This upright shaft carries the sample rack of a titrator. Heights are from the underside of its lower bearing. Two 6004 bearings (20 mm bore) sit at 0 to 12 and 39 to 51 mm; a spring, 0.8 mm high as fitted, and a washer below the lower one preload them with 60 N, pulled up by an M8 screw in the shaft's end. Above come an index disc at 58, a belt pulley from 59 to 75 and a hub from 75 to 110, all made for a 16 mm shaft; one 5 x 5 x 40 key drives pulley and hub. An M8 nut on a 2 mm washer clamps the hub, and the rack's M8 hand knob starts at 125 and is 12 deep. Torque peaks at 3 N m, and a rack loaded on one side tilts the shaft with 5.1 N m. Titrant may drip on the top. Yearly need: 200.

Dripping titrant rules out plain steel, and 303 stainless turns well. The bearing journal is cut first, then stem and stud while held on that journal, so that they run true to it.

The lower bearing must slide under its spring, so its seat is 19.985 mm; the upper is pressed on, at 20.01. A 26 mm collar, 7 mm long, rests on the upper inner ring and carries the index disc at 58 mm. The 15.97 mm stem ends about 4 mm below the hub's top, so the nut clamps the hub and not the shaft's shoulder. The M8 stud runs on to 136 mm and gives the knob 10 mm of full thread.

The keyway is 3 mm deep. At that section 5.1 N m gives 5,100 / 323 = 16 MPa, so stiffness and standard bores set the sizes, not strength.

The model, in build123d:

```python
"""Spindle. z = 0 is the shaft's lower end, 0.8 mm below the underside of the lower bearing.
BASE_TOP, SPINDLE_LOW, KEY_Z, HUB_TOP and STUD_TOP count from the bench, 33 mm below that underside."""

from collections import namedtuple
from build123d import *

Z = Vector(0, 0, 1)
PITCH = {3: 0.5, 4: 0.7, 5: 0.8, 6: 1, 8: 1.25}
CENTRE_D, CENTRE_DEEP = 2.5, 2.17  # 60 degree centre hole
Bearing = namedtuple("Bearing", "bore inner outer d width")
B6004 = Bearing(20, 27, 27.6, 42, 12)
BASE_TOP = 30
SEAT_LOW = 3
BEARING_GAP = 27
SPINDLE_LOW = 32.2
COLLAR_D = 26
COLLAR_L = 7
SPINDLE_D = 16
STUD_TOP = 169
KEY_W, KEY_L, KEY_SEAT, KEY_Z = 5, 40, 3, 116  # DIN 6885 A
HUB_TOP = 143
BEARING_Z = (BASE_TOP + SEAT_LOW, BASE_TOP + SEAT_LOW + B6004.width + BEARING_GAP)
COLLAR_Z = BEARING_Z[1] + B6004.width
INDEX_Z = COLLAR_Z + COLLAR_L
Bore = namedtuple("Bore", "kind d depth way at blind pitch head")


def bores(kind, d, depth, way, spots, blind=False, pitch=None, head=None):
    """Like holes. kind: drill, ream, tap, flat (a flat floor), sink (with a 90 degree seat of diameter head) or cut (by laser)."""
    return [Bore(kind, d, depth, way, Vector(spot), blind, pitch or (PITCH[d] if kind == "tap" else 0), head) for spot in spots]


def tap_drill(bore):
    return round(bore.d - bore.pitch + 0.01, 1)


def core_depth(bore):
    """How deep a hole is drilled: a blind thread has room for its tap."""
    return bore.depth + 2 * bore.pitch * bore.blind


SPINDLE_HOLES = dict(end=bores("tap", 8, 16, Z, [(0, 0, 0)], blind=True))


def every(holes):
    return [bore for group in holes.values() for bore in group]


def drill(holes):
    """Cuts a piece's holes; threads stand at their major diameter."""
    for bore in every(holes):
        mouth = Plane(bore.at, z_dir=bore.way)
        cutters = [Solid.make_cylinder(bore.d / 2, bore.depth, mouth)]
        if bore.kind == "tap" and bore.blind:
            cutters.append(Solid.make_cylinder(tap_drill(bore) / 2, core_depth(bore), mouth))
        if bore.kind == "sink":
            cutters.append(Solid.make_cone(bore.head / 2, bore.d / 2, (bore.head - bore.d) / 2, mouth))
        for cutter in cutters:
            add(cutter, mode=Mode.SUBTRACT)


def spin(profile, mode=Mode.ADD):
    """Revolves a closed outline of (diameter, z) about Z."""
    revolve(Face(Wire.make_polygon([(d / 2, 0, z) for d, z in profile])), Axis.Z, mode=mode)


SPINDLE_STEM, SLIDING_SEAT, TIGHT_SEAT = SPINDLE_D - 0.03, B6004.bore - 0.015, B6004.bore + 0.01  # the lower bearing slides under its spring; the upper is pressed on
SPINDLE_OUTSIDE = [(d, z - SPINDLE_LOW) for d, z in (
    (B6004.bore - 1, SPINDLE_LOW), (SLIDING_SEAT, SPINDLE_LOW + 0.5), (SLIDING_SEAT, BEARING_Z[1] - 1), (TIGHT_SEAT, BEARING_Z[1]), (TIGHT_SEAT, COLLAR_Z),
    (COLLAR_D, COLLAR_Z), (COLLAR_D, INDEX_Z), (SPINDLE_STEM, INDEX_Z),
    (SPINDLE_STEM, HUB_TOP - 4.5), (SPINDLE_STEM - 1, HUB_TOP - 4), (8, HUB_TOP - 4), (8, STUD_TOP - 0.8), (6.4, STUD_TOP))]


def keyway_outline(grow=0):
    with BuildSketch(Plane.YZ) as outline:
        SlotOverall(KEY_L + grow, KEY_W + grow, rotation=90)
    return outline.sketch


with BuildPart() as part:
    spin([(0, 0), *SPINDLE_OUTSIDE, (CENTRE_D, STUD_TOP - SPINDLE_LOW), (0, STUD_TOP - SPINDLE_LOW - CENTRE_DEEP)])
    extrude(Pos(SPINDLE_D / 2 - KEY_SEAT, 0, KEY_Z - SPINDLE_LOW) * keyway_outline(), KEY_W, mode=Mode.SUBTRACT)
    drill(SPINDLE_HOLES)

result = part.part
```
